- Carries one free-running front wheel of an indoor power chair, overhung from an aluminium suspension arm.
- Datum: the arm's inner face, with the wheel outward. The arm is 21 mm thick and has a 17.00 mm bore.
- Two ball bearings with 12 mm bores, at 42.5 to 52.5 mm and 64.5 to 74.5 mm, with a spacer between. Their inner rings stand still and have to be clamped endways; the wheel must come off for service.
- The wheel's middle is at 58.5 mm. Load 1 kN, 2 kN in a knock.
- Room: behind the arm an opening 28 mm wide; outside, the wheel's cap begins at 90 mm.
- 200 a year.

Each step of the axle follows the bending moment. At the arm's outer face 2 kN acts 37.5 mm out, and the 16 mm section sees 187 MPa. At the first bearing the lever is 16 mm, and 12 mm sees 189 MPa. Quenched and tempered 42CrMo4 takes several times that.

The 17.04 mm seat is pressed into the arm. A 22 mm head, 2 mm thick, sits against the arm's inner face, so the wheel can't draw the axle out. The seat's outer end enters the bore first, and a sharp edge there, 0.04 mm wider than the bore, would shave the aluminium. Its last 2 mm therefore taper at 5 degrees a side to 16.69 mm, which starts in the bore with 0.31 mm to spare and leaves 19 mm of full seat.

The bearing seat is 11.99 mm, so the rings slide on by hand. It stops 1 mm short of the outer bearing's end, and a nut on the M10 thread therefore clamps rings and spacer against the 16 mm shoulder, not against the axle. The seats are ground after heat treatment. A 7.7 mm neck lets the threading tool run out.

The model, in CadQuery:

```python
"""Stub axle. z runs outward from the back of the head; the arm's inner face, the brief's datum, is at z = 2."""

import cadquery as cq

LEAD_IN = 0.5
SWING_T = 21

axle = (
    cq.Workplane("XZ")
    .hLine(22 / 2 - LEAD_IN)
    .line(LEAD_IN, LEAD_IN)
    .vLine(2 - 2 * LEAD_IN)
    .line(-LEAD_IN, LEAD_IN)
    .hLineTo(17.04 / 2)
    .vLine(SWING_T - 2)
    .line((16.69 - 17.04) / 2, 2)  # the pressed seat ends in a taper, which enters the arm first
    .hLineTo(16 / 2)
    .vLine(21.5 - LEAD_IN)
    .line(-LEAD_IN, LEAD_IN)
    .hLineTo(11.99 / 2)
    .vLine(31 - LEAD_IN)
    .line(-LEAD_IN, LEAD_IN)
    .hLineTo(7.7 / 2)
    .vLine(3)
    .hLineTo(10 / 2 - LEAD_IN)  # M10 at its end
    .line(LEAD_IN, LEAD_IN)
    .vLine(11 - 2 * LEAD_IN)
    .line(-LEAD_IN, LEAD_IN)
    .hLineTo(0)
    .close()
    .revolve(360, (0, 0), (0, 1))
)

result = axle
```
